The left elevon steers a small flying wing in pitch and roll, swinging up to 23 degrees either way. It fills a 271 mm long gap in the wing and continues its surfaces: 56 mm from hinge to trailing edge at the inner end and 39 at the outer, about 12.7 and 9.6 mm thick at the hinge, 3.2 at the rear. The wing's wall ahead of it leans forward 6 degrees. From the inner end, four hinge shanks of 2.5 mm enter it at 12, 78, 165 and 252 mm and end 17 mm behind the axis, on an axis about 4 mm above the lower skin. At 60 mm a control horn sits underneath, with a foot 18 mm wide from 4 to 32 mm behind the axis and a 2.2 mm thick tongue. A 2 mm carbon rod, 254 mm long, stiffens it 21.5 mm behind the axis. Air load is 0.08 N m, and the horn can push with up to 44 N at the end of its travel. Yearly need: 5,000.

A surface this thin leaves little to core out, so it is solid EPP, about 12 g at 150 g/L. It bends rather than breaks when it catches grass.

The hinge lies low, so the upper front edge swings toward the wing when the elevon goes up. The front face therefore starts 1 mm behind the hinge line and leans back 25 degrees. With the wing's own 6 degrees that opens a 31 degree wedge for 23 degrees of travel. Each end stands 0.9 mm clear of the wing at the lower front edge and about 2 mm at the upper, as the gap's end walls lean away by 6 degrees too.

The rod's groove and the seat for the horn's foot and tongue open downward, so the lower mould half forms them. The rod runs almost the full length and spreads the horn's push to the ends. The four hinge holes point forward, across the mould's opening, so they are drilled after moulding: 2.6 mm wide and ending 18 mm behind the axis, which leaves room for glue.

The part in build123d (millimetres):

```python
"""Left elevon, where it sits in the aircraft. x: to the left tip, y: aft from the nose, z: up from the belly.
The brief's places are u, along the hinge from the gap's inner end, and v, aft of the axis; w is up from a line 0.5 above the lower skin."""

import math
from bisect import bisect
from functools import cache
from build123d import *

DRAFT = 2  # default of drafted(); all prisms of this part take 0 instead
SHUT_OFF = 3  # on openings, where the mould's halves meet
GLUE = 0.1  # bond line in a pocket or slot
GATE_ROOM = 0.6  # in a pocket, for what is left of a moulding's gate
WING = [(72, 283.6, 61, 568, 51.5), (491, 237.5, 69.3, 397.5, 66.6)]
AIRFOIL = [(0, 0, 0), (0.5, 1.3, -1), (2, 2.8, -1.9), (5, 4.6, -2.7), (10, 6.3, -3.3), (20, 7.8, -3.9), (30, 7.7, -4.2), (40, 6.6, -4.2),
           (50, 5, -4.1), (62, 3.1, -3.8), (76, 1.2, -2.9), (88, 0.2, -1.5), (100, 0, 0)]  # per cent of chord: place, top, bottom
TRAILING_EDGE = 3.2
HINGE_AT, ELEVON_X, HINGE_TILT = 76, (182, 439), 3  # per cent of chord; x of its ends; rise of the lower skin there
HINGE_GAP, END_GAP, BEVEL = 2, 1.5, 25
HINGE_U = (12, 78, 165, 252)
HINGE_W = 3.4
POINT_HOLE = (2.6, 18)  # diameter, depth from the hinge
ELEVON_ROD_D, ELEVON_ROD_V, ELEVON_ROD_W = 2, 21.5, 2.3
HORN_U = 60
HORN_T = 2.2
HORN_FOOT, HORN_FOOT_W, HORN_TONGUE, HORN_TONGUE_H = (4, 32), 18, (7, 17), 5.5  # from and to along v


def eased(rows, at):
    """The row at that place, on curves that pass through the given rows and never overshoot them."""
    rates = [[(v - u) / (b[0] - a[0]) for u, v in zip(a, b)] for a, b in zip(rows, rows[1:])]
    slopes = [rates[0], *([2 * p * q / (p + q) if p * q > 0 else 0 for p, q in zip(a, b)] for a, b in zip(rates, rates[1:])), rates[-1]]
    k = min(max(bisect([r[0] for r in rows], at) - 1, 0), len(rows) - 2)
    h = rows[k + 1][0] - rows[k][0]
    t = (at - rows[k][0]) / h
    return [(1 + 2 * t) * (1 - t) ** 2 * a + t * (1 - t) ** 2 * h * p + t * t * (3 - 2 * t) * b + t * t * (t - 1) * h * q
            for a, b, p, q in zip(rows[k], rows[k + 1], slopes[k], slopes[k + 1])]


def outline(points, radius=0, plane=Plane.XY):
    """A polygon with round corners, facing along the plane's normal."""
    turn = sum(a[0] * b[1] - a[1] * b[0] for a, b in zip(points, [*points[1:], points[0]]))
    face = Face(Wire.make_polygon(points if turn > 0 else points[::-1]))
    return plane * (face.fillet_2d(radius, face.vertices()) if radius else face)


def oblong(u0, u1, v0, v1):
    return [(u0, v0), (u1, v0), (u1, v1), (u0, v1)]


def drafted(points, plane, depth, draft=DRAFT, radius=0):
    """A prism on that outline, which narrows by the draft (or widens, if it is negative)."""
    face = outline(points, radius, plane)
    return Solid.extrude_taper(face, plane.z_dir * depth, draft) if draft else Solid.extrude(face, plane.z_dir * depth)


def block(x0, x1, y0, y1, z0, z1, frame=Plane.XY):
    return drafted(oblong(x0, x1, y0, y1), frame.offset(z0), z1 - z0, 0)


def rod(d, start, end):
    way = Vector(end) - Vector(start)
    return Solid.make_cylinder(d / 2, way.length, Plane(start, z_dir=way))


def along(start, end, up=(0, 0, 1)):
    """A frame at start, with x toward end and z as near to up as can be."""
    way = (Vector(end) - Vector(start)).normalized()
    return Plane(start, way, Vector(up) - way * way.dot(Vector(up)))


def groove(d, start, end, depth):
    """A round-bottomed groove for a rod, open downward."""
    r, frame = d / 2 + GLUE / 2, along(start, end)
    mouth = r + depth * math.tan(math.radians(SHUT_OFF))
    wire = Wire([Edge.make_three_point_arc((0, -r, 0), (0, 0, r), (0, r, 0)), *Wire.make_polygon([(0, r, 0), (0, mouth, -depth), (0, -mouth, -depth), (0, -r, 0)], False).edges()])
    return Solid.extrude(frame * Face(wire), Vector(end) - Vector(start))


def wing_row(x):
    return [a + (b - a) * (x - WING[0][0]) / (WING[1][0] - WING[0][0]) for a, b in zip(*WING)]


def foil_point(row, percent, side, flare=0):
    """A point of the section in that row: side 1 on top, -1 below, 0 on the chord."""
    x, y0, z0, y1, z1 = row
    _, top, bottom = eased([(math.sqrt(s), a, b) for s, a, b in AIRFOIL], math.sqrt(percent))
    s = percent / 100
    height = {1: top, 0: 0, -1: bottom}[side] * (y1 - y0) / 100 + side * (s * TRAILING_EDGE / 2 + flare * min(1, 5 * math.sqrt(s)) * (1 - 0.85 * s))
    return Vector(x, y0 + s * (y1 - y0) - 1.5 * flare * (1 - s), z0 + s * (z1 - z0) + height)


def wing_point(x, percent, side):
    return foil_point(wing_row(x), percent, side)


def foil(row, flare=0):
    places = [(s, 1) for s, *_ in AIRFOIL[::-1]] + [(s, -1) for s, *_ in AIRFOIL[1:]]
    curve = Edge.make_spline([foil_point(row, s, side, flare) for s, side in places], parameters=[10 - side * math.sqrt(s) for s, side in places])
    return Wire([curve, Edge.make_line(curve @ 1, curve @ 0)])


@cache
def wing_skin():
    return Solid.make_loft([foil(row) for row in WING], ruled=True)


HINGE_ENDS = [wing_point(x, HINGE_AT, -1) + Vector(0, 0, 0.5) for x in ELEVON_X]
ELEVON_L = (HINGE_ENDS[1] - HINGE_ENDS[0]).length
HINGE = along(*HINGE_ENDS, up=(0, -math.sin(math.radians(HINGE_TILT)), math.cos(math.radians(HINGE_TILT))))
on_hinge = lambda u, v, w: HINGE.from_local_coords((u, v, w))
HINGE_POINTS = [Plane(on_hinge(u, 0, HINGE_W), HINGE.x_dir, HINGE.z_dir) for u in HINGE_U]
ELEVON_ROD_ENDS = [on_hinge(u, ELEVON_ROD_V, ELEVON_ROD_W) for u in (8, ELEVON_L - 8)]


def hinge_holes(way):
    """Drilled after moulding, into the wing (-1) or the elevon (1).."""
    return [rod(POINT_HOLE[0], frame.origin, frame.origin + frame.y_dir * way * POINT_HOLE[1]) for frame in HINGE_POINTS]


def elevon_underside():
    """Seats for stiffener and horn.."""
    return [groove(ELEVON_ROD_D, *ELEVON_ROD_ENDS, 5),
            block(HORN_U - HORN_FOOT_W / 2 - 0.5, HORN_U + HORN_FOOT_W / 2 + 0.5, -2, HORN_FOOT[1] + 0.3, -4, 1.2, HINGE),
            block(HORN_U - HORN_T / 2 - GLUE, HORN_U + HORN_T / 2 + GLUE, HORN_TONGUE[0] - 0.2, HORN_TONGUE[1] + 0.2, 0, HORN_TONGUE_H + GATE_ROOM, HINGE)]


@cache
def elevon_moulding():
    side = lambda u: Plane(on_hinge(u, 0, 0), HINGE.y_dir, HINGE.x_dir)
    nose, rise = HINGE_GAP / 2, 20
    with BuildPart() as elevon:
        add(wing_skin())
        add(drafted([(nose, -3), (85, -3), (85, rise), (nose + (rise - 1) * math.tan(math.radians(BEVEL)), rise), (nose, 1)], side(END_GAP / 2), ELEVON_L - END_GAP, 0), mode=Mode.INTERSECT)
        for room in elevon_underside():
            add(room, mode=Mode.SUBTRACT)
    return elevon.part


@cache
def make_left_elevon():
    with BuildPart() as elevon:
        add(elevon_moulding())
        add(hinge_holes(1), mode=Mode.SUBTRACT)
    return elevon.part


result = make_left_elevon()
```
